Design the housing at the tip of a welding robot's wrist, which holds the last reducer and the tool flange's bearing; 300 a year. Distances run along the tool axis from the wrist centre, and angles start square to the bend axis. The wrist body ends at 38.5 mm with a 50 mm spigot, 1.8 mm high, and M3 threads on a 62 mm circle at 0, 45, 135, 180, 225 and 315°. The reducer's fixed ring, 50 × 6 mm, has six M3 holes on 44 mm and its front at 50 mm; its thin cup, 35.4 mm in diameter, turns up to 68.5 mm. A 25 × 41 × 8 bearing starts at 71 mm and is clamped by a 56 mm ring with six M3 screws on 48 mm. Peak torque is 23 N·m, and the tool adds about 10 N·m of bending. The housing swings between the cheeks of a fork, 73 mm apart. The bend axis needs a zero mark: at zero a 3 mm pin, parallel to the bend axis and 54.5 mm from the wrist centre, lies in a notch in the fork's end at 90° and must reach into the housing.

Reducer ring and flange bearing must share one axis, or the thin cup is flexed off centre at every turn. A single turned piece of 6061 holds both and adds little mass at the end of the arm.

The rear bore, 50 mm, fits over the body's spigot and takes the reducer's ring against a face at 50 mm, with six M3 threads. At 23 N·m each screw carries 23 / 0.022 / 6 = 174 N. A 38 mm bore leaves 1.3 mm round the cup. The front seat for the bearing is 7 mm deep, so the 8 mm bearing stands 1 mm proud and centres the clamp ring.

Six long screws pass from the front into the body. Their heads just fit between the 56 mm ring and the outside, which makes the diameter 68 mm; only 1.3 mm of wall stays outside the holes. A 3 mm groove on the side at 90°, 2 mm deep and from 53 to 66.5 mm, takes the pin that marks zero.

CAD program (build123d, mm):

```python
"""Wrist nose."""

import math
from bisect import bisect
from dataclasses import dataclass
from itertools import accumulate
from typing import NamedTuple
from build123d import *

PX, PY, PZ = Vector(1, 0, 0), Vector(0, 1, 0), Vector(0, 0, 1)
NZ = -PZ
PITCH = {3: 0.5, 4: 0.7, 5: 0.8, 6: 1, 8: 1.25, 10: 1.5, 12: 1.75}
CLEAR = {3: 3.4, 4: 4.5, 5: 5.5, 6: 6.6, 8: 9, 10: 11, 12: 13.5}
DRILL_POINT = 140
LEAD = 0.5  # lead-in chamfer
GRIP = 0.02
NOTCH = 3  # at zero a pin of this size lies in this groove and in the fork's notch
FORK_R = 55
BODY_FACE = 38.5
CUP_OD = 50
CUP_PCD = 44
CUP_DEPTH = 18.5
CUP_SEAT = 50
NOSE_D, NOSE_END, NOSE_PCD, NOSE_BORE = 68, 78, 62, 38
SEAL_RING_PCD = 48
SPACER_T = 2.5
B_CROSSED = (25, 41, 8)


def facing(at, up):
    """The plane through at that looks up; its x is the piece's x, or its y where it looks along x."""
    return Plane(Vector(at), PY if abs(up.X) > 0.9 else PX, up)


def polar(r, angle):
    return r * math.cos(math.radians(angle)), r * math.sin(math.radians(angle))


def circle(d, n, start=0):
    return [polar(d / 2, start + 360 * k / n) for k in range(n)]


def outline(plane, w, h=None, r=None):
    """A circle, a slot or a rectangle with round corners."""
    h, r = h or w, r or min(w, h or w) / 2
    with BuildSketch(plane) as sketch:
        if w == h == 2 * r:
            Circle(r)
        elif min(w, h) == 2 * r:
            SlotOverall(max(w, h), 2 * r, rotation=90 * (h > w))
        else:
            RectangleRounded(w, h, r)
    return sketch.sketch


def polygon(plane, points):
    """Corners (x, y), or (x, y, radius) where one is rounded."""
    with BuildSketch(plane) as sketch:
        turn = sum(a[0] * b[1] - a[1] * b[0] for a, b in zip(points, [*points[1:], points[0]]))
        Polygon(*[p[:2] for p in points[:: 1 if turn > 0 else -1]], align=None)
        for x, y, r in (p for p in points if len(p) > 2):
            fillet(sketch.vertices().sort_by_distance((x, y, 0))[0], r)
    return sketch.sketch


def turn(points, on=Plane.XY, mode=Mode.ADD):
    """Revolves a section of (radius, height) about a plane's normal."""
    revolve(polygon(Plane(on.origin, on.x_dir, -on.y_dir), points), Axis(on.origin, on.z_dir), mode=mode)


def steps(start, *lands, inside=False):
    """A turned contour from start along +z through lands (diameter, end); every outside corner is chamfered."""
    points, way = [], -1 if inside else 1
    for k, (d, end) in enumerate(lands):
        r = d / 2
        before, after = ((way * (d - lands[i][0]) / 2 if 0 <= i < len(lands) else 1) for i in (k - 1, k + 1))
        c = [min(LEAD, side / 2) for side in (before, after)]
        points += [(r - way * c[0], start), (r, start + c[0])] if before > 0 else [(r, start)]
        points += [(r, end - c[1]), (r - way * c[1], end)] if after > 0 else [(r, end)]
        start = end
    return points


def lathe(outside, inside=None):
    turn(outside + (inside or [(0, outside[0][1]), (0, outside[-1][1])])[::-1])


@dataclass
class Holes:
    face: Plane
    points: list

    def seats(self, above=0):
        """Where the heads of screws lie that go into these holes."""
        return [self.face.location * Pos(x, y, above) for x, y in self.points]

    def sink(self, section):
        with BuildPart(mode=Mode.PRIVATE) as tool:
            turn([(0, section[0][1]), *section])
        add([at * tool.part.solid() for at in self.seats()], mode=Mode.SUBTRACT)


def drill_point(d):
    return d / 2 / math.tan(math.radians(DRILL_POINT / 2))


@dataclass
class Drilled(Holes):
    d: float
    depth: float
    blind: bool = False
    ream: bool = False
    spot: float = 0  # a flat seat of this diameter, cut down to the face
    above: float = 0  # how far metal may stand over the face
    cone: float = 0  # countersink

    def cut(self):
        r = self.d / 2
        mouth = [(self.spot / 2, self.above), (self.spot / 2, 0), (r, 0)] if self.spot else [(self.cone / 2, 0), (r, r - self.cone / 2)] if self.cone else [(r, self.above)]
        self.sink([*mouth, (r, -self.depth), (0, -self.depth - drill_point(self.d) * self.blind)])


@dataclass
class Tapped(Holes):
    m: float
    depth: float
    through: bool = False
    pitch: float = 0
    drilled: float = 0  # where the core hole goes on past the thread

    def __post_init__(self):
        self.pitch = self.pitch or PITCH[self.m]
        self.core = math.ceil((self.m - self.pitch) * 10 - 1e-6) / 10
        self.drilled = self.drilled or self.depth + 2.5 * self.pitch

    def cut(self):
        r, core = self.m / 2, self.core / 2
        end = [(r, -self.depth - 2 * self.pitch), (0, -self.depth - 2 * self.pitch)] if self.through else [(r, -self.depth), (core, -self.depth), (core, -self.drilled), (0, -self.drilled - drill_point(self.core))]
        self.sink([(r, 0), *end])


@dataclass
class Slotted:
    """One pass of an end mill along the x of a face."""
    face: Plane
    start: float
    end: float
    d: float
    above: float

    def cut(self):
        extrude(outline(self.face.shift_origin(self.face.from_local_coords(((self.start + self.end) / 2, 0))), self.end - self.start + self.d, self.d), self.above, self.face.z_dir, mode=Mode.SUBTRACT)


def notch(face, angle, start, depth, length=6):
    """A zero notch that runs outward from start."""
    return Slotted(Plane(face.location * Rot(0, 0, angle)).offset(-depth), start + NOTCH / 2, start + length, NOTCH, depth + 1)


def machine(features):
    for feature in features.values():
        feature.cut()


def section(x, y0, y1, z0, z1, n, mid, slope, side):
    """The outline across X at x: y0 to y1 wide at height mid, z0 to z1 high. n: 2 an ellipse, 3 full, 6 nearly square; (above, below) if they differ. Both halves lean in from mid by slope, the draft."""
    y, half, edges = (y0 + y1) / 2, (y1 - y0) / 2, []
    for high, power in zip((z1 - mid, z0 - mid), n if isinstance(n, tuple) else (n, n)):
        if abs(high) < 1e-6:
            edges.append(Edge.make_line((x, y1, mid), (x, y0, mid)))
            continue
        lean = min(slope * abs(high), 0.6 * half)
        turns = [k * math.pi / 400 for k in range(401)]
        rise = [abs(math.sin(t)) ** (2 / power) if 0 < k < 400 else 0 for k, t in enumerate(turns)]
        fine = [Vector(x, y + (half - lean * r) * math.copysign(abs(math.cos(t)) ** (2 / power), math.cos(t)), mid + high * r) for t, r in zip(turns, rise)]
        run = [0, *accumulate((b - a).length for a, b in zip(fine, fine[1:]))]
        spots = [(bisect(run, s := run[-1] * k / 12) - 1, s) for k in range(1, 12)]
        points = [fine[0], *(fine[i] + (fine[i + 1] - fine[i]) * ((s - run[i]) / (run[i + 1] - run[i])) for i, s in spots), fine[-1]]
        ways = [Vector(0, -lean, way * high).normalized() * (run[-1] / 12) for way in (1, -1)]
        edges.append(Edge.make_spline(points, ways, parameters=list(range(13)), scale=False))
    return Wire([edges[side < 0], Edge.make_line((x, y0, mid), (x, y1, mid))] if side else edges)


class Turned(NamedTuple):
    outside: list
    inside: list
    cuts: dict = {}


def turned(start, outside, inside=(), **cuts):
    return Turned(steps(start, *outside), steps(start, *inside, inside=True) if inside else None, cuts)


def level(z, up=PZ):
    return facing((0, 0, z), up)


NOSE_SCREWS = [polar(NOSE_PCD / 2, a) for a in (0, 45, 135, 180, 225, 315)]
CUP_END = CUP_SEAT + CUP_DEPTH
CROSSED_AT = CUP_END + SPACER_T
NOSE = turned(BODY_FACE, [(NOSE_D, NOSE_END)], [(CUP_OD, CUP_SEAT), (NOSE_BORE, CROSSED_AT), (B_CROSSED[1] - GRIP, NOSE_END)],
              screws=Drilled(level(NOSE_END), NOSE_SCREWS, CLEAR[3], NOSE_END - BODY_FACE), ring_screws=Tapped(level(NOSE_END), circle(SEAL_RING_PCD, 6), 3, 8),
              spline_screws=Tapped(level(CUP_SEAT, NZ), circle(CUP_PCD, 6), 3, 8), zero_notch=notch(facing((0, NOSE_D / 2, 0), PY), -90, FORK_R - 2, 2, 12))
piece = NOSE

with BuildPart() as part:
    lathe(piece.outside, piece.inside)
    machine(piece.cuts)

result = part.part
```
